Upper half of the cover on the right arm of a hip exoskeleton, with its stop key.

- Datum: wearer's middle plane (x = 0, counted outward), hip axis (y = 0, counted toward the back), parting plane (z = 0, up), which rises 39° toward the back when worn.
- Lower half: meets it on a strip 22 mm wide, its middle at x = 208 from y = −43 straight to y = 76, turned in by 12°, then round an R48 elbow onto y = 165, ending at x = 125.5. It has a rebate 1.4 mm deep, from 0.95 mm under the skin.
- Three M2.5 screws come from below at (208, −35), (198, 97) and (174, 152.5).
- Inside: a round drive with a 76 mm flange toward the wearer and a 78.2 mm cap outward, whose 80.6 mm rim, at x = 214, is trapped between the two halves; a 20 × 12 mm tube, 20 mm across the parting. The tube's middle runs along x = 208 to y = 87, turns in by 12°, then goes round an R44 bend onto y = 165, so that the screws pass on the inner side of it.
- Stop key at y = 38: sealed, M12 body, bezel 14 mm across and 2 high, nut behind. It must not be pressed by chance.
- Hands rest on it; rain, sweat. No hip torque.
- 800 a year.

A hand-sized sculpted cover with bosses and a key seat suits moulding, and PC-ABS is tough and not cold to the touch. The walls are 1.8 mm, drafted from the parting plane.

Round the drive the shell is a barrel of 43 mm radius; a 22° slope then leads down to a 16 mm half-height along the tube. The key sits on that slope. Its flat seat is cut 2 mm below the skin at the rear edge, and deeper at the front one, so the bezel never stands proud and a sleeve can't press it. When worn, the seat leans forward, and rain can stand about 4 mm deep over the bezel's front edge, so the key must be a sealed one. The hole is 12.1 mm, the well 14.4.

A lip, 0.7 mm thick and 1.2 high, enters the other half's rebate and lines up the skins. Brass inserts, 4 mm long, take the screws, since bare plastic threads wear when the cover is opened. Beside each of the two screws along the tube, two 1 mm ribs rest on the tube, so that a squeezing hand doesn't load the skin alone.

The model, in CadQuery:

```python
"""Right key shell, built upside down: x runs outward and y toward the back, but z points down in the result, so the shell lies below z = 0.

All is drawn with z up, and mirrored in the last step. A half turn about y sets the result on the right arm.
"""

from math import copysign, cos, pi, radians, sin, tan
import cadquery as cq

DRIVE_X = 197  # inner face of each drive
ARM_REACH = 165
DRAFT = 1
FACE_D = 76
COVER_WALL = 1.5
COVER_BORE = 75.2
COVER_Z = 17
COVER_STOP = (1, 20)
COVER_R = COVER_BORE / 2 + COVER_WALL
INSERT_L = 4
TUBE_H = 20
TUBE_W = 12
TUBE_R = 3.5
ARM_W, ARM_H, ARM_BEND_R, ARM_END_X, ARM_EDGE_R, ARM_WALL = 22, 32, 48, 125.5, 6, 1.8
ARM_X = DRIVE_X + ARM_W / 2
SHELL_LIP_IN, SHELL_LIP_H = 1.05, 1.2
TOE_Y, TOE_IN = 76, 12  # where the arm turns in toward the waist, and by how much
ELBOW_X = ARM_X - (ARM_REACH - TOE_Y) * tan(radians(TOE_IN))
BARREL_D, TAIL_SLOPE, TAIL_BLEND_R = 86, 22, 100
TUBE_TOE_Y, TUBE_BEND_R = 87, 44  # the tube keeps to the outside of the elbow, and the shells' screws pass inside it
TUBE_ELBOW_X = ARM_X - (ARM_REACH - TUBE_TOE_Y) * tan(radians(TOE_IN))
TUBE_BEND_AT = (TUBE_ELBOW_X - TUBE_BEND_R * tan(radians(90 - TOE_IN) / 2), ARM_REACH - TUBE_BEND_R)
SHELL_SCREW_RUN, SHELL_SCREW_TURN, SCREW_ASIDE, SADDLE_PITCH = 12, 60, 7.6, 5.6  # past the toe, and round the elbow
NOSE_SCREW = (ARM_X, -35.3)
KEY_X = ARM_X - 0.5
STOP_KEY_Y = 38
STOP_KEY_D = 12
STOP_KEY_BEZEL_D = 14
STOP_KEY_H = 2
RIB_T = 1.3


def outline(corners):
    """A sketch through corners (x, y), each rounded if it has a radius as its third number."""
    points = [c[:2] for c in corners]
    sketch = cq.Sketch().polygon(points + points[:1])
    for x, y, r in (c for c in corners if len(c) > 2):
        sketch = sketch.reset().vertices(cq.selectors.NearestToPointSelector((x, y, 0))).fillet(r)
    return sketch.reset()


def inset(corners, by):
    """The corners of a counter-clockwise outline, moved in by a wall."""
    moved = []
    for before, corner, after in zip(corners[-1:] + corners, corners, corners[1:] + corners[:1]):
        a, b = ((cq.Vector(q[:2]) - cq.Vector(p[:2])).normalized() for p, q in ((before, corner), (corner, after)))
        at = cq.Vector(corner[:2]) + cq.Vector(-a.y - b.y, a.x + b.x) * (by / (1 + a.dot(b)))
        moved.append((at.x, at.y, *(r - copysign(1, a.cross(b).z) * by for r in corner[2:])))
    return moved


def pin(d, at, length, taper=0, along=(0, 0, 1)):
    """A round boss or core pin that starts at a point and narrows by its draft."""
    at, along = cq.Vector(at), cq.Vector(along)
    if taper:
        return cq.Solid.makeCone(d / 2, d / 2 - length * tan(radians(taper)), length, at, along)
    return cq.Solid.makeCylinder(d / 2, length, at, along)


def arm_body(wall):
    """Half of the arm above its parting: the drive's barrel running out into the elbow. With a wall: the room inside."""
    r, slope, half, lean = BARREL_D / 2, radians(TAIL_SLOPE), ARM_W / 2 - wall, BARREL_D * tan(radians(0.7))
    side = [(-r, -20), (2 * ARM_REACH, -20), (2 * ARM_REACH, ARM_H / 2),
            ((r - ARM_H / 2 * cos(slope)) / sin(slope), ARM_H / 2, TAIL_BLEND_R), (-r, r * tan(pi / 4 + slope / 2), r)]
    path = cq.Wire.makePolygon([(ARM_X, -BARREL_D, 0), (ARM_X, TOE_Y, 0), (ELBOW_X, ARM_REACH, 0),
                                (ARM_END_X - 5, ARM_REACH, 0)]).fillet(ARM_BEND_R)
    body = (
        cq.Workplane("XZ", origin=(ARM_X, -BARREL_D, 0))
        .polyline([(-half, 0), (half, 0), (half - lean, BARREL_D), (lean - half, BARREL_D)]).close()
        .sweep(path, transition="transformed")
        .intersect(cq.Workplane("YZ").placeSketch(outline(inset(side, wall))).extrude(2 * ARM_X))
    )
    faces = body.faces().vals()
    body = body.edges().filter(
        lambda e: max(e.startPoint().z, e.endPoint().z) > 1 and e.positionAt(0.5).x > ARM_END_X - 4 and is_crease(faces, e)
    ).fillet(ARM_EDGE_R - wall)
    end = (  # the end wall, with its draft
        cq.Workplane("XZ", origin=(0, 2 * ARM_REACH, 0))
        .polyline([(0, -1), (ARM_END_X + wall, -1), (ARM_END_X + wall + lean, BARREL_D), (0, BARREL_D)]).close()
        .extrude(2 * ARM_REACH)
    )
    return body.cut(end)


def is_crease(faces, edge):
    first, second = (f.normalAt(edge.positionAt(0.5)) for f in faces if any(edge.isSame(e) for e in f.Edges()))
    return first.dot(second) < 0.9


def arm_crest(y):
    """Height of the arm's sloping edge."""
    return (BARREL_D / 2 - y * sin(radians(TAIL_SLOPE))) / cos(radians(TAIL_SLOPE))


def key_seat(y, d, bezel_d, sunk):
    """Middle of a key's seat, the diameter of its hole, and that of its well."""
    return (KEY_X, y, round(arm_crest(y + bezel_d / 2) - sunk, 1)), d + 0.1, bezel_d + 0.4


STOP_KEY_SEAT = key_seat(STOP_KEY_Y, STOP_KEY_D, STOP_KEY_BEZEL_D, STOP_KEY_H)
SHELL_BOSS_D = 7.6
SHELL_SADDLES = [  # on the tube, with y along it
    cq.Location((ARM_X, TUBE_TOE_Y, 0), (0, 0, TOE_IN)) * cq.Location((0, SHELL_SCREW_RUN, 0)),
    cq.Location((*TUBE_BEND_AT, 0), (0, 0, SHELL_SCREW_TURN)) * cq.Location((TUBE_BEND_R, 0, 0)),
]
SHELL_SCREWS = [(place * cq.Location((-SCREW_ASIDE, 0, 0))).toTuple()[0][:2] for place in SHELL_SADDLES]
SHELL_FIXINGS = [(*at, TUBE_H / 2) for at in SHELL_SCREWS] + [(*NOSE_SCREW, 0)]  # x, y, foot of the boss


def arm_openings():
    """For the gear housing's flange, the drive cover and the tube."""
    half, top = TUBE_W / 2 + 0.15, TUBE_H / 2 + 0.15
    notch = outline([(ARM_REACH - half - 0.15, -2), (ARM_REACH + half + 0.15, -2), (ARM_REACH + half, top, TUBE_R),
                     (ARM_REACH - half, top, TUBE_R)])
    return [pin(FACE_D + 0.1, (ARM_X - 6.5, 0, 0), 8, along=(-1, 0, 0)),
            pin(2 * COVER_R + 0.6, (ARM_X + 6.5, 0, 0), 8, along=(1, 0, 0)),
            cq.Workplane("YZ", origin=(ARM_END_X - 1, 0, 0)).placeSketch(notch).extrude(2 * ARM_WALL + 1)]


def arm_rim(outside, inside, height):
    """A band that stands on the shells' parting face, between two depths under the skin; both its sides have the walls' draft."""
    slab = pin(4 * ARM_X, (0, 0, 0), height)
    core = arm_body(inside).intersect(slab).mirror("XY", (0, 0, height / 2))
    return arm_body(outside).intersect(slab).cut(core)


(key_x, key_y, key_z), hole_d, well_d = STOP_KEY_SEAT

fittings = cq.Workplane("XY")
for x, y, foot in SHELL_FIXINGS:
    fittings = fittings.union(pin(SHELL_BOSS_D - 0.6, (x, y, foot), BARREL_D / 2, -0.6))
for place in SHELL_SADDLES:  # a rib on either side of each screw sits on the tube
    ribs = (
        cq.Workplane(cq.Plane(place))
        .rarray(1, SADDLE_PITCH, 1, 2)
        .rect(ARM_W + TUBE_W / 2, RIB_T - 0.3)
        .extrude(ARM_H, taper=-0.5)
    )
    tube = cq.Workplane(cq.Plane(place)).rect(TUBE_W + 0.6, 2 * SHELL_BOSS_D).extrude(TUBE_H / 2, taper=0.6)
    fittings = fittings.union(ribs.cut(tube))
fittings = fittings.union(
    cq.Workplane("XY", origin=(NOSE_SCREW[0], NOSE_SCREW[1] - 6, 0)).rect(RIB_T, 6).extrude(BARREL_D / 2, taper=-0.5)
)
fittings = fittings.union(  # the drive cover's rim stops on this rib
    cq.Workplane("XY", origin=(DRIVE_X + COVER_Z - COVER_STOP[0] / 2, 0, COVER_R - 0.5))
    .box(*COVER_STOP, ARM_EDGE_R, centered=(True, True, False))
)
fittings = fittings.union(pin(well_d + 2, (key_x, key_y, key_z - ARM_WALL), 2 * ARM_EDGE_R, -DRAFT))

room = arm_body(ARM_WALL)
shell = arm_body(0).cut(room.cut(fittings))
shell = shell.union(arm_rim(SHELL_LIP_IN, ARM_WALL - 0.05, SHELL_LIP_H).mirror("XY"))
for opening in arm_openings():
    shell = shell.cut(opening)
for x, y, foot in SHELL_FIXINGS:
    shell = shell.cut(pin(3.5, (x, y, foot), INSERT_L + 0.4))
    if not foot:  # the tall boss is cored to the wall
        shell = shell.cut(room.intersect(pin(3.1, (x, y, foot), BARREL_D / 2, 0.5)))
shell = shell.cut(pin(well_d, (key_x, key_y, key_z), 2 * ARM_EDGE_R, -DRAFT))
shell = shell.cut(pin(hole_d, (key_x, key_y, key_z - 3), 4))

result = shell.mirror("XY")
```
